We need the body that spaces the two windows of a spectrophotometer cell and forms its sides and floor. Datum: middle of the underside.

- Windows: flat borosilicate 3.3 plates, 12.5 mm wide and 45 mm tall, with R1.7 lower corners and 0.4 mm bevels on the upper ones. They cover front and rear, flush all round. Their inner faces must stand 10 mm apart within 0.02 mm.
- Lid: its 9.2 mm square plug hangs 1.8 mm into the open top and needs at least 0.2 mm of total play.
- Beam: 6 mm wide, 8 mm high, centred as low as 8.5 mm up.
- Contents: 3 ml, with 3 mm of air under the plug. Solvents and dilute acids at 10 to 70 °C reach every joint.
- Handling: 5 N pinch on the sides, which users must recognise by touch. Pipettes strike the rim.

Quantity: 20,000 a year.

The depth of this piece is the light path, so both lands are polished to 10.00 ±0.01 mm. Solvents rule out glue. The frame is the windows' own glass, borosilicate 3.3, so it can be fused to them and shrink alike.

One U makes sides and floor without a seam. It is a slice of rectangular tube drawn over a mandrel and cut open, which keeps the inside smooth. The outline is therefore constant through the depth.

Walls and floor are 1.5 mm. Under the pinch, a 10 mm high strip spanning 10 mm between the windows sees (5 x 10 / 4) / (10 x 1.5² / 6) = 3.3 MPa. The inside is 9.5 mm wide. With the drawn tube's ±0.1 mm, the plug keeps at least 0.2 mm of play. A 3 ml sample stands about 32 mm deep, 10 mm below the plug.

The inside corners are R1 for rinsing and end 2.5 mm up, below the beam's lower edge at 4.5 mm. A 0.2 mm bevel protects the inner rim. The outer sides are ground matt, to mark where to hold.

CAD program (CadQuery, mm):

```python
"""Frame. Both walls and the floor in one U, matt outside and smooth inside, with its lands on z = 0 and z = PATH."""

import cadquery as cq

SIDE = 12.5  # standard cuvette: goes into a cuvette holder of 12.65 to 13
HEIGHT = 45  # standard cuvette: clear at beam heights of 8.5, 15 and 20
PATH = 10  # light path, land to land of the frame: polished to +-0.01
WALL = 1.5  # sides and floor
INSIDE_W = SIDE - 2 * WALL  # sized by the mandrel to +-0.1
FOOT_R = 1.7  # lower corners, outside: the lidded cell stands at 10 degrees on the flat between them
FLOOR_R = 1  # lower corners, inside
BEVEL = 0.4  # against chipping, round the rim and the windows
MOUTH_BEVEL = 0.2  # round the inside of the rim, where pipette and lid strike


def cell_outline():
    """The outline that frame and windows share, standing on y = 0."""
    return (
        cq.Sketch()
        .push([(0, HEIGHT / 2)])
        .rect(SIDE, HEIGHT)
        .reset()
        .vertices("<Y")
        .fillet(FOOT_R)
        .reset()
        .vertices(">Y")
        .chamfer(BEVEL)
        .reset()
    )


inside = (
    cq.Workplane("XY")
    .center(0, WALL + HEIGHT / 2)
    .rect(INSIDE_W, HEIGHT)
    .extrude(PATH)
    .edges("|Z")
    .fillet(FLOOR_R)
)

# the two inner edges of the rim
mouth = cq.selectors.BoxSelector(
    (-INSIDE_W / 2 - MOUTH_BEVEL, HEIGHT - MOUTH_BEVEL, 0),
    (INSIDE_W / 2 + MOUTH_BEVEL, HEIGHT + MOUTH_BEVEL, PATH),
)

frame = (
    cq.Workplane("XY")
    .placeSketch(cell_outline())
    .extrude(PATH)
    .cut(inside)
    .edges(mouth)
    .chamfer(MOUTH_BEVEL)
)

result = frame
```
